Where a motor's power lead enters, one seal must keep water jets out (IP55). Origin: the plastic hood's front edge, on the frame's flat face; x rearward, z off the face.

- The hood is 27.5 x 23 in plan and stands 1.15 off the face on two 4.5 mm feet at x = 11, y = ±8.5.
- The lead, 6 across, leaves forward at z = 5 through a U in the hood's front, 8.6 wide. The wall there is 1.8 thick. Behind it, from about x = 3.6, a rib with a U 5.6 wide holds the jacket.
- A crimped ring on the lead, 8 across, lies at x = 5 to 8.
- Three 1.5 mm wires go through a slot in the frame, 8.5 x 4.5, long in y, at (22.5, -3). The wall there is up to 4.5 thick, with sharp edges.
- An earth lug needs bare metal 7.5 across at (20.5, 5.7). Its barrel points toward (16.2, 3.2).

The frame reaches 100 °C. 20,000 a year.

Three jobs meet here: a flat joint, a round lead and a sharp slot. One moulding does all three, so no joint between seals can leak. FKM stands the 100 °C frame for years.

The plate is 1.5 thick, and the hood's feet stop it at 1.15, a squeeze of 23%. Holes let the feet through to the metal.

At the front a sleeve rises round the lead. Its 5.6 bore grips the 6 mm jacket, and its 9 mm width is pressed into the 8.6 opening, 0.2 a side in both cases. The hood's front wall squeezes it over 1.8 of its length. It ends at x = 3.2, about 0.4 short of the hood's rib.

Behind, a collar 0.9 thick reaches 4.5 into the slot and keeps the wires off its edges. The crimped ring hangs to 1 mm above the frame, below the squeezed plate's top, so a window clears it. The window runs on to bare the metal for the lug. The sleeve's bore needs one side pin in the mould.

The part in CadQuery (millimetres):

```python
"""Outlet seal. A gasket with a sleeve that the outlet squeezes onto the lead's jacket, a collar round its phase cores, and a window for its ring and the earth lug."""

import math

import cadquery as cq

SQUEEZE = 0.2  # a side, where rubber grips a lead or sits in a notch
GASKET_T = 1.5
POWER_CRIMP_D = 8
OUTLET_L = 27.5
OUTLET_W = 23
OUTLET_SCREW_X = 11
OUTLET_SCREW_Y = 8.5
OUTLET_FOOT_D = 4.5
POWER_LEAD_D, POWER_LEAD_H, SLEEVE_W, SLEEVE_FROM, SLEEVE_TO = 6, 5, 9, -1.5, 3.2
SLEEVE_BORE = POWER_LEAD_D - 2 * SQUEEZE
CLAMP_RIB_X = 4.3
WIRE_X, WIRE_Y, WIRE_SLOT_L, WIRE_SLOT_W, COLLAR_L, COLLAR_WALL = 22.5, -3, 8.5, 4.5, 4.5, 0.9  # the seal's collar lines the frame's slot
EARTH_X = 20.5
EARTH_Y = 5.7
EARTH_ANGLE = 120
EARTH_SPOT_D = 7.5
LUG_L = 5


def sleeve_section(x, axis, width):
    """A U, open downward, round the power lead."""
    return (
        cq.Workplane("YZ", origin=(x, 0, 0))
        .moveTo(-width / 2 - 0.15, 0)
        .lineTo(width / 2 + 0.15, 0)
        .lineTo(width / 2, axis)
        .threePointArc((0, axis + width / 2), (-width / 2, axis))
        .close()
    )


gasket = (
    cq.Workplane("XY")
    .box(OUTLET_L, OUTLET_W, GASKET_T, centered=(False, True, False))
    .edges("|Z")
    .fillet(0.5)
)
feet = (
    cq.Workplane("XY")
    .pushPoints([(OUTLET_SCREW_X, -OUTLET_SCREW_Y), (OUTLET_SCREW_X, OUTLET_SCREW_Y)])
    .circle(OUTLET_FOOT_D / 2)
    .extrude(GASKET_T)
)
window = (
    cq.Workplane("XY", origin=(CLAMP_RIB_X, 0, 0))
    .box(WIRE_X - WIRE_SLOT_W - CLAMP_RIB_X, POWER_CRIMP_D, GASKET_T, centered=(False, True, False))
    .edges("|Z")
    .fillet(1)
)
lug_angle = EARTH_ANGLE + 90
lug = (
    cq.Workplane("XY")
    .center(
        EARTH_X + LUG_L / 2 * math.cos(math.radians(lug_angle)),
        EARTH_Y + LUG_L / 2 * math.sin(math.radians(lug_angle)),
    )
    .slot2D(LUG_L + EARTH_SPOT_D, EARTH_SPOT_D, lug_angle)
    .extrude(GASKET_T)
)
sleeve = (
    sleeve_section(SLEEVE_FROM, POWER_LEAD_H, SLEEVE_W)
    .moveTo(0, POWER_LEAD_H)
    .circle(SLEEVE_BORE / 2)
    .extrude(SLEEVE_TO - SLEEVE_FROM)
)
collar = (
    cq.Workplane("XY", origin=(WIRE_X, WIRE_Y, 0))
    .slot2D(WIRE_SLOT_L, WIRE_SLOT_W, 90)
    .extrude(-COLLAR_L, taper=1)
)
collar_bore = (
    cq.Workplane("XY", origin=(WIRE_X, WIRE_Y, GASKET_T))
    .slot2D(WIRE_SLOT_L - 2 * COLLAR_WALL, WIRE_SLOT_W - 2 * COLLAR_WALL, 90)
    .extrude(-GASKET_T - COLLAR_L, taper=1)
)

result = gasket.cut(feet).cut(window).cut(lug).union(sleeve).union(collar).cut(collar_bore)
```
